This cap closes the wide neck of a 3 L culture flask and carries a hanging impeller, a pull of about 5 N. Depths are from its ceiling. The neck's 120 mm thread, 5.08 mm pitch, runs from 5.75 to 19.05 mm, and its round rim, 112.5 mm across at the crown, lies at 2.55 mm. A soft liner, 3 mm thick, 119.8 mm across with a 25 mm hole, must be pinched there and stay in the cap when it is lifted.

The impeller's 8 mm shaft ends at 0.7 mm. A split ring on it, 11.2 mm across and 2.6 mm thick, is centred at 8 mm and pushed up by a nut. The nut's M20 x 1.5 thread lies from 18.5 to 28.5 mm; above it, at 12.75 mm, a 2.6 mm O-ring sits on a 12.7 mm groove. Gloved hands close the cap at up to 4 N·m, and it is steamed at 121 °C while tight. The flask must then vent through its two sidearms, whose screw caps are loosened first: sealed, it could burst. Make 3,000 a year.

Because it is steamed while tight, I choose PBT with 30% glass for stiffness; its slow attack by steam has to be tested. It is injection moulded on two cores that unscrew in turn.

A ridge 1.4 mm wide stands over the rim's crown in a relief 0.5 mm deep, so only a narrow band of liner is pinched and the torque stays low. A ledge of 118 mm bore catches the liner's edge; the groove above it is too deep to strip and is milled. A bead 0.15 mm proud on the socket holds the liner's hole.

The socket is 29.2 mm deep. Above its thread, a 17 mm bore squeezes the O-ring by 17%. Inside stands a short tube with an 8.2 mm bore that guides the shaft, and a 90° mouth that wedges the split ring. Seventy-two ribs give grip, and the top is 3.4 mm thick, or 2.9 mm in the relief.

The model, in build123d:

```python
"""Centre cap. z = 0 is the ceiling."""

from math import radians, tan
from build123d import *

DRAFT = 1  # degrees, on mouldings
NECK_WALL = 4
NECK_R = 58.25
NECK_THREAD = 120
CROWN_R = NECK_R - NECK_WALL / 2
CAP_D, CAP_DEPTH, CAP_TOP, CAP_BAND = 129, 20.1, 3.4, 3
CAP_CORE_R, CAP_RIBS, CAP_RIB_D = 62.6, 72, 3.4
CAP_MOUTH_H = 1.5
LINER_T = 3
RIDGE_H, RIDGE_W, RELIEF_R = 0.5, 1.4, (51, 58.5)  # the ridge stands in a relief of the ceiling
LEDGE_R, LEDGE_Z, SOCKET_BEAD = 59, -LINER_T - 0.1, 0.15  # a ledge catches the liner's edge, and a bead its hole
SOCKET_R, SOCKET_H, SOCKET_THREAD_L = 12.8, 29.2, 11
SEAT_R, SEAT_H = 6.3, 7.5  # tube that guides the shaft's head
GLAND_R, GLAND_H, GLAND_LEAD_IN = 8.5, 16, 0.7  # bore that squeezes the O-ring, above the thread so that this drains
GUIDE_D = 8.2
CONE_D = 11.2  # 90 degree mouths of nut and seat: they wedge the split ring into the groove, and once it has bedded the shaft still hangs centred in the lower
NUT_THREAD = 20
STANDING = (Align.CENTER, Align.CENTER, Align.MIN)


def taper(height):
    return height * tan(radians(DRAFT))


def outline(points):
    """A sketch through the corners (u, v), or (u, v, radius) where one is rounded."""
    with BuildSketch() as sketch:
        Polygon(*[point[:2] for point in points], align=None)
        for u, v, *radius in points:
            if radius:
                fillet(sketch.vertices().sort_by_distance((u, v, 0))[0], radius[0])
    return sketch.sketch


def turned(points, solid=False):
    """The profile (r, z) revolved about Z; solid closes it to the axis."""
    ends = [(0, end[1]) for end in (points[-1], points[0]) if solid and end[0]]
    with BuildPart() as body:
        with BuildSketch(Plane.XZ):
            add(outline(points + ends))
        revolve(axis=Axis.Z)
    return body.part


def rib(core_r, d, low, high):
    """A round grip rib on +X that leans with the skirt's draft."""
    with BuildPart() as grip:
        with Locations(Location((core_r - 0.1 * d, 0, low), (0, -DRAFT / 2, 0))):
            Cone(d / 2, d / 2 - taper(high - low) * 0.6, high - low, align=STANDING)
        fillet(grip.edges().sort_by(Axis.Z)[-1], d / 4)
    return grip.part


band_z, bore_r, guide_r = CAP_BAND - CAP_DEPTH, NECK_THREAD / 2, GUIDE_D / 2
skirt = [
    (0, CAP_TOP), (CAP_CORE_R - taper(CAP_TOP - band_z), CAP_TOP, 1), (CAP_CORE_R, band_z), (CAP_D / 2 - taper(CAP_BAND), band_z, 0.8),
    (CAP_D / 2, -CAP_DEPTH), (bore_r + 1.2, -CAP_DEPTH), (bore_r + 0.6, CAP_MOUTH_H - CAP_DEPTH - 0.6), (bore_r, CAP_MOUTH_H - CAP_DEPTH),
]
# Ledge and groove for the liner's edge, and the sealing ridge
ceiling = [
    (bore_r, LEDGE_Z - 1.7), (LEDGE_R, LEDGE_Z - 1), (LEDGE_R, LEDGE_Z), (bore_r, LEDGE_Z), (bore_r, 0), (RELIEF_R[1], 0), (RELIEF_R[1] - RIDGE_H, RIDGE_H, 0.4),
    (CROWN_R + RIDGE_W / 2, RIDGE_H), (CROWN_R + RIDGE_W / 6, 0, 0.4), (CROWN_R - RIDGE_W / 6, 0, 0.4), (CROWN_R - RIDGE_W / 2, RIDGE_H),
    (RELIEF_R[0] + 1.5, RIDGE_H), (RELIEF_R[0], 0),
]
# Socket for the nut, with a bead that keeps the liner, and the seat inside it
socket = [
    (SOCKET_R, 0, 0.4), (SOCKET_R, -LINER_T), (SOCKET_R + SOCKET_BEAD, -LINER_T - 0.3), (SOCKET_R + SOCKET_BEAD, -LINER_T - 0.8), (SOCKET_R, -LINER_T - 2),
    (SOCKET_R - taper(SOCKET_H) / 2, -SOCKET_H, 0.5), (NUT_THREAD / 2, -SOCKET_H), (NUT_THREAD / 2, SOCKET_THREAD_L - SOCKET_H),
    (GLAND_R + GLAND_LEAD_IN, -GLAND_H - 2), (GLAND_R, -GLAND_H), (GLAND_R, -SEAT_H - 2), (GLAND_R - taper(SEAT_H), 0, 0.6),
]
seat = [
    (SEAT_R + taper(SEAT_H), 0, 0.6), (SEAT_R, -SEAT_H), (CONE_D / 2, -SEAT_H), (guide_r + taper(SEAT_H) / 2, CONE_D / 2 - guide_r - taper(SEAT_H) / 2 - SEAT_H),
    (guide_r, 0, 0.8), (0, 0),
]
with BuildPart() as cap:
    add(turned(skirt + ceiling + socket + seat))
    with PolarLocations(0, CAP_RIBS):
        add(rib(CAP_CORE_R, CAP_RIB_D, band_z - 0.5, CAP_TOP - 0.3))

result = cap.part
```
